Two 6203 bearings (17 × 40 × 12 mm) sit in one housing bore of 40 mm and carry a driven wheel's shaft. Something must keep their outer rings 8 mm apart. That is your part.

Between the inner rings there is already a sleeve, 24 mm outside and 8 mm long, which turns with the shaft and must not be touched. The outer rings are held between a shoulder and a circlip. In a 5 g jolt the wheel can push sideways with about 580 N, and this goes through the part. The space is sealed and dry. Each robot has two such wheels: 600 a year.

A plain ring does it, turned from 6061-T6 bar and parted off. The length is the dimension that counts: it must match the 8 mm sleeve between the inner rings, because any difference would push the balls sideways in their tracks.

The outside is 39.9 mm, so it slides into the 40 mm bore by hand and still sits centrally. The 34 mm bore keeps the ring's faces on the bearings' outer rings and leaves 5 mm all round the turning sleeve. After the 0.3 mm chamfers, each face still has about 270 mm², so 580 N presses with only 2 MPa. Aluminium is ample for that, and a dry, sealed place needs no coating.

CAD program (FreeCAD, mm):

```python
"""Wheel outer spacer."""

import FreeCAD as App
import Part
from FreeCAD import Vector

SPACER_L = 8


def turned(profile):
    """Revolves a profile of (radius, z) about the z axis."""
    points = [Vector(r, 0, z) for r, z in profile]
    face = Part.Face(Part.makePolygon(points + points[:1]))
    return face.revolve(Vector(0, 0, 0), Vector(0, 0, 1), 360)


SPACERS = {"wheel outer": (34, 39.9, SPACER_L)}  # bore, outside, length
kind = "wheel outer"

bore, outside, length = SPACERS[kind]
a, b, c = bore / 2, outside / 2, 0.3
spacer = turned([(a + c, 0), (b - c, 0), (b, c), (b, length - c), (b - c, length), (a + c, length), (a, length - c), (a, c)])

result = spacer
Part.show(result)
```
